Please design the moving member of a bypass valve for gearbox oil, 1,500 a year. It shuts upward against a seat with a 40 mm bore, whose lower edge has a 45° land 0.5 mm deep. All positions are below the seat's end face.

It slides in a cage bored 47 mm. A shoulder at 40.5 mm, where the bore narrows to 43 mm, must stop it after 8 mm of travel. Six 16 mm windows centred at 9 mm let the oil out sideways once it has moved down.

The spring under it is 40 mm outside, of 5 mm wire. Its upper end is at 4.5 mm when the valve is shut. It pushes with 500 N then and 730 N at full travel.

The oil is ISO VG 320 at -20 to +90 °C, strained to 50 µm, so some fine dirt gets in. If pressure runs away to 15 bar, up to 2.6 kN drives the part onto the shoulder.

An upturned cup does all three jobs: its head seals, its skirt guides, and its rim meets the stop. I turn it from free-cutting steel 11SMnPb30 and blacken it.

The skirt is 46.7 mm across. That leaves 0.15 mm a side in the cage, three times the 50 µm dirt that the strainer lets through. The cone runs at 45° from the skirt to a 36 mm tip, so it matches the land and centres itself as it shuts.

At 35 mm long, its rim stands 32.5 mm below the seat's end, which gives the 8 mm of travel. The spring sits inside, in a pocket 42 mm wide and 28 mm deep, so its length overlaps the skirt's.

The head is 7 mm thick. As a plate over the pocket at 15 bar, it sees about 1.24 × 1.5 × (21 / 7)² = 17 MPa. The rim touches the shoulder between 43 and 45.7 mm, and 2,600 N / 188 mm² is 14 MPa.

The part in CadQuery (millimetres):

```python
"""Poppet, head up; z = 0 is its rim, 32.5 mm below the seat's end face when the valve is shut."""

import cadquery as cq

EDGE = 0.5
GUIDE_PLAY = 0.3  # clears the dirt that passes the mesh
GUIDE_D = 47
POPPET_H, POPPET_HEAD, POPPET_TIP, POCKET_D = 35, 7, 36, 42


def band(d, z0, z1, edge=EDGE):
    """A diameter with both edges chamfered; a bore takes a negative edge."""
    return [(d - 2 * edge, z0), (d, z0 + abs(edge)), (d, z1 - abs(edge)), (d - 2 * edge, z1)]


POPPET_D = GUIDE_D - GUIDE_PLAY
POPPET_OUT = band(POPPET_D, 0, POPPET_H)[:2] + [(POPPET_D, POPPET_H - (POPPET_D - POPPET_TIP) / 2), (POPPET_TIP, POPPET_H)]
POPPET_IN = [(POCKET_D, 0), (POCKET_D, POPPET_H - POPPET_HEAD), (0, POPPET_H - POPPET_HEAD), (0, POPPET_H)]
outside = POPPET_OUT
inside = POPPET_IN

body = (
    cq.Workplane("XZ")
    .polyline([(d / 2, z) for d, z in outside + inside[::-1]])
    .close()
    .revolve(360, (0, 0, 0), (0, 1, 0))
)

result = body
```
